- This part closes one side of a robot's trunk and carries the servo that swings the arm. One shape should serve left and right; 2,000 a year.
- Datum: the servo's shaft axis where it leaves the drive face; x down, y fore and aft, z outward, in mm.
- Servo screws: (20, ±7) and (27, 0). Its 20 mm horn is already fitted and must pass through from inside.
- The trunk's front and rear walls have inner faces at y = ±20.25 and end at x = 33. An M2 screw comes through each at x = 28, z = −7.5. Nothing can be held from inside by then.
- The neck's ear lies above, its underside at x = −23, with M2 bolts at y = ±13, z = −4.5.
- The stalled servo gives 1.7 N m. An outstretched arm with 50 g adds 0.2 N m of bending.
- Indoor use, with falls.

Three neighbours meet here at right angles, so I fold a shallow box end: a face, a top flange and two side flanges. It is 1 mm aluminium 5052-H32, laser-cut with three bends. It is symmetrical fore and aft, so the same piece fits both shoulders.

The face is 40.5 mm wide and fills the space between the trunk walls; it is 56 mm high. Its window lets the 20 mm horn through with 0.25 mm to spare at the closest point. Below it sit the three servo screws. If the outer two, 14 mm apart, took the whole stall torque, each would carry 1,700 / 14 = 121 N, or about 60 MPa of bearing pressure on 1 mm sheet.

The side flanges are 13.5 mm deep. Each has a 4.2 mm hole for a self-clinching nut, since no spanner gets inside; these holes are masked from the powder. The top flange has 2.6 mm holes for its M2 bolts, which take up the error of two bends.

The model, in build123d:

```python
"""Shoulder plate."""

from functools import cache
from build123d import *

SHEET = 1
BEND_R = 1
FOLD = BEND_R + SHEET  # from the outside of a square bend to where the flat begins
CORNER_R = 1
M2_CLEAR = 2.2
M2_LOOSE = 2.6  # where a screw meets its hole across two bends
SERVO_H = 40.5
FACE = SERVO_H / 2
HORN_R = 7
MOUNT = 20
DRIVE_FAR = (MOUNT + HORN_R, 0)
DRIVE_SCREWS = [(MOUNT, HORN_R), (MOUNT, -HORN_R), DRIVE_FAR]
HORN_ROOM = 11
SHOULDER_Z, SHOULDER_FACE = 74, 58.5
WAIST = 41
PLATE_Y = FACE + SHEET
EAR_TOP = 98
EAR_BOLTS = (54, 13)
SIDE_FLANGE, SIDE_FLANGE_TOP, SIDE_BOLT = 13.5, 89, (51, 46)  # box the shoulder plates to back and chest plate
CLINCH_HOLE = 4.2


def outline(points, radius=0, keep=lambda corner: False):
    """A polygon whose corners are rounded, except those that keep() picks."""
    with BuildSketch() as shape:
        Polygon(*points, align=None)
        if radius:
            fillet([v for v in shape.vertices() if not keep(v)], radius)
    face = shape.face()
    return face if face.normal_at().Z > 0 else -face


def holes(spots, d=M2_CLEAR):
    with Locations(*spots):
        Circle(d / 2, mode=Mode.SUBTRACT)


def bend(start, end, outward, angle=90):
    """A bend about the line from start to end, swept right-handed from outward. Gives the outside of the flat that follows."""
    start, run, outward = Vector(start), Vector(end) - Vector(start), Vector(outward)
    with BuildSketch(Plane(start, x_dir=outward, z_dir=outward.cross(run))) as section:
        with Locations((BEND_R, 0)):
            Rectangle(SHEET, run.length, align=(Align.MIN, Align.MIN))
    revolve(section.sketch, Axis(start, run), angle)
    outward = outward.rotate(Axis((0, 0, 0), run), angle)
    return Plane(start + outward * FOLD, x_dir=run, z_dir=-outward)


@cache
def make_shoulder_plate():
    """On the drive face of the shoulder pitch servo, in that servo's frame: x points down, z outward.

    The origin is on the shaft axis, FACE = 20.25 mm inside the drive face, so z here is the brief's z plus 20.25.
    """
    half, low = FACE - FOLD, SHOULDER_Z - WAIST
    top = SHOULDER_Z - (EAR_TOP - SHEET)
    bolt_z = FACE - (SHOULDER_FACE - EAR_BOLTS[0])
    with BuildPart() as part:
        with BuildSketch(Plane.XY.offset(FACE)):
            add(outline([(top + FOLD, -half), (low, -half), (low, half), (top + FOLD, half)]))
            point = HORN_ROOM + 3.5
            window = [(point - HORN_ROOM, HORN_ROOM), (-5, HORN_ROOM), (-HORN_ROOM, 5)]
            add(outline([(point, 0), *window, *((x, -y) for x, y in reversed(window))], CORNER_R), mode=Mode.SUBTRACT)
            holes(DRIVE_SCREWS)
        extrude(amount=SHEET)
        z = FACE - BEND_R
        bend((top + FOLD, half, z), (top + FOLD, -half, z), (0, 0, 1))
        with BuildSketch(Plane.YZ.offset(top)):
            add(outline([(-half, bolt_z - 4), (half, bolt_z - 4), (half, z), (-half, z)], CORNER_R, lambda v: v.Y == z))
            holes([(s * EAR_BOLTS[1], bolt_z) for s in (-1, 1)], M2_LOOSE)
        extrude(amount=SHEET)
        high, inner = SHOULDER_Z - SIDE_FLANGE_TOP, PLATE_Y - SIDE_FLANGE
        for s in (1, -1):
            bend(*[(low, s * half, z), (high, s * half, z)][::s], (0, 0, 1))
            with BuildSketch(Plane.XZ.offset(-s * (FACE - SHEET / 2) - SHEET / 2)):
                add(outline([(high, inner), (low, inner), (low, z), (high, z)], CORNER_R, lambda v: v.Y == z))
                holes([(SHOULDER_Z - SIDE_BOLT[1], FACE - SHOULDER_FACE + SIDE_BOLT[0])], CLINCH_HOLE)
            extrude(amount=SHEET)
    return part.part


result = make_shoulder_plate()
```
